- The moving half of an elbow stop: it hangs under a manipulator's outer link and runs into a rubber buffer at each end of the swing.
- It stands 152 mm from the elbow's axis. Above it is the link's underside, 3 mm thick with a 13.5 mm hole, backed by 12.7 mm of steel tapped M12.
- The inner link's top face at the elbow passes 39.6 mm below that underside.
- The buffers are 25 mm in diameter, with their axes 17 mm above the inner link. Their seats will be cut to suit this part's diameter.
- Each impact gives up to 1.5 kN sideways, from either side.
- It should be replaceable on site without welding.
- 40 a year; dust, no water.

A bare screw would take the blow on its thread. A sleeve clamped by an M12 x 40 screw takes it instead, and the screw is only stretched. Being round, it meets both buffers alike, however it was tightened.

It is turned from C45 bar and parted off, then zinc-plated. The outside is 22 mm and the bore 12.4 mm. With 1.5 kN at the buffer's axis, 22.6 mm below the link, the ring sees 34 N m, or about 36 MPa. Its end face, 21 mm across inside the chamfer, also gives the clamped joint enough width not to rock.

The length is 24 mm. With the screw's 12 mm head below, 3.6 mm remain to the inner link, and the sleeve still covers the upper half of the buffer. Both ends have 0.5 mm chamfers, so they sit flat and don't cut the rubber.

CAD program (CadQuery, mm):

```python
"""Stop sleeve."""

import cadquery as cq

STOP_D = 22
STOP_H = 24


def spin(profile):
    """Revolves (radius, z) corners about z."""
    return cq.Workplane("XZ").polyline(profile).close().revolve(360, (0, 0), (0, 1))


def sleeve_profile(inside, outside, length, edge=0.3):
    a, b = inside / 2, outside / 2
    return [(a + edge, 0), (b - edge, 0), (b, edge), (b, length - edge), (b - edge, length), (a + edge, length), (a, length - edge), (a, edge)]


def stop_profile():
    return sleeve_profile(12.4, STOP_D, STOP_H, 0.5)


result = spin(stop_profile())
```
